Each pole of a battery cell ends in a flat pad, to which an aluminium busbar is laser welded. This part is that pad.

Interfaces, from the centre of its underside:
- It lies in a plastic tray, 26.06 × 25.06 mm inside, with 1.53 mm corner radii. The tray's wall rises 1.1 mm.
- A post comes up 2 mm off centre along the 26 mm side. Its 10 mm shank ends in a shoulder at the underside. Above that stands a neck of soft aluminium, which can be upset: it goes in slightly under 7 mm and measures 7 mm once set.

Requirements:
- at least 400 mm² of flat weld face, 1 mm or more above the tray's wall;
- nothing of the post above the weld face;
- 66 A continuous, 180 A for 10 s;
- no turning in the tray;
- 6,000,000 a year.

The busbar is aluminium, so the block is too: 1050-H14, which conducts well and gives a like-to-like weld. At six million a year it is stamped: pierced, coined and blanked.

At 26 × 25 mm it fills the tray with 0.03 mm a side, which stops it turning. The 7 mm hole sits 2 mm off centre and leaves the shank's shoulder 40 mm² to bear on.

A 90° countersink, 9.8 mm wide, takes the upset neck below the weld face. It is 1.4 mm deep. In a 2.5 mm plate that leaves 1.1 mm of straight hole, and coining stays under 0.6 of the thickness. The same 2.5 mm lifts the weld face 1.4 mm above the tray's wall.

The top edges are rounded 0.3 mm. After edges and countersink, about 540 mm² stays flat.

The part in OpenSCAD (millimetres):

```openscad
// Terminal block.

$fn = 96;

BLOCK_X = 52.5;
POST_X = 54.5;
BLOCK_L = 26;
BLOCK_W = 25;
BLOCK_T = 2.5;
BLOCK_R = 1.5;
BLOCK_EDGE = 0.3;
SINK_D = 9.8;
NECK_D = 7;

eps = 0.01;

// Round post with a filleted top edge
module corner_post() {
    rotate_extrude()
        polygon(concat(
            [[0, 0], [BLOCK_R, 0]],
            [for (a = [0 : 5 : 90])
                [BLOCK_R - BLOCK_EDGE + BLOCK_EDGE * cos(a),
                 BLOCK_T - BLOCK_EDGE + BLOCK_EDGE * sin(a)]],
            [[0, BLOCK_T]]
        ));
}

module block() {
    hull()
        for (x = [-1, 1], y = [-1, 1])
            translate([x * (BLOCK_L / 2 - BLOCK_R), y * (BLOCK_W / 2 - BLOCK_R), 0])
                corner_post();
}

// Through hole with a 90 degree countersink, its mouth at z = BLOCK_T
module countersunk_hole() {
    sink_depth = (SINK_D - NECK_D) / 2;
    rotate_extrude()
        polygon([
            [0, -eps],
            [NECK_D / 2, -eps],
            [NECK_D / 2, BLOCK_T - sink_depth],
            [SINK_D / 2 + eps, BLOCK_T + eps],
            [0, BLOCK_T + eps]
        ]);
}

difference() {
    block();
    translate([POST_X - BLOCK_X, 0, 0])
        countersunk_hole();
}
```
